A robot's column turns on a fixed base. A 78 mm conduit runs round the front of the column and could catch on pallets or fixtures.
- The part turns with the column and shields the conduit from below and in front.
- Datum: axis and flat underside of the column's round dish. The dish's rim reaches 404 mm radius; its underside is solid from 318 mm outward and can be threaded.
- The conduit's outermost point is 483 mm from the axis, within 35° of straight ahead.
- The turning axis lies 32 mm behind the datum axis. Round it, a fixed drum of 394 mm radius ends 5.8 mm below the underside. Fixed parts outside that drum end 16 mm below.
- Load: a fitter's foot, 1 kN at the outer edge.
- 300 a year.

A flat arc under the dish is enough: it only has to stand out as far as the conduit. I take 484 mm outside radius and ±55°, which covers the conduit's bulge with room at both ends.

The drum leaves 5.8 mm of height, so a plate of 4.76 mm would pass over it by only 1 mm. I therefore start the arc at 382 mm. Even at its ends it then lies 401 mm from the turning axis, outside the drum. The heads of the four M8 screws hang 12.8 mm down and clear the other fixed parts by 3 mm.

A foot at the edge bends the plate at the screw circle, 394 mm out: 1 kN × 90 mm = 90 N m. Spread over 180 mm, less one hole, that is 140 MPa, which S235 takes. The plate is laser-cut. Its corners are rounded to 8 mm and the edges broken, as people brush past it.

CAD program (CadQuery, mm):

```python
"""Guard plate."""

import math
import cadquery as cq

CLEAR = {3: 3.4, 4: 4.5, 5: 5.5, 6: 6.6, 8: 9, 10: 11, 12: 13.5, 16: 17.5, 20: 22, 24: 25}
EDGE_BREAK = 0.3  # on the cut edges of plates too large to tumble


def polar(r, angle, centre=(0, 0)):
    return centre[0] + r * math.cos(math.radians(angle)), centre[1] + r * math.sin(math.radians(angle))


DISH_X = 32
GUARD_R, GUARD_T, GUARD_ANGLE = (382, 484), 4.76, 55
GUARD_SPOTS = [polar(394, angle, (DISH_X, 0)) for angle in (-48, -18, 18, 48)]

inner, outer = GUARD_R

# a plate lies under its upper face
part = (
    cq.Workplane("XY")
    .moveTo(*polar(inner, -GUARD_ANGLE))
    .lineTo(*polar(outer, -GUARD_ANGLE))
    .threePointArc((outer, 0), polar(outer, GUARD_ANGLE))
    .lineTo(*polar(inner, GUARD_ANGLE))
    .threePointArc((inner, 0), polar(inner, -GUARD_ANGLE))
    .close()
    .extrude(-GUARD_T)
    .edges("|Z")
    .fillet(8)
)

# Deburrs the cut edges of both end faces.
part = part.faces("|Z").edges().chamfer(EDGE_BREAK)

part = (
    part.faces(">Z")
    .workplane(origin=(0, 0, 0))
    .pushPoints([(x - DISH_X, y) for x, y in GUARD_SPOTS])
    .hole(CLEAR[8])
)

result = part
```
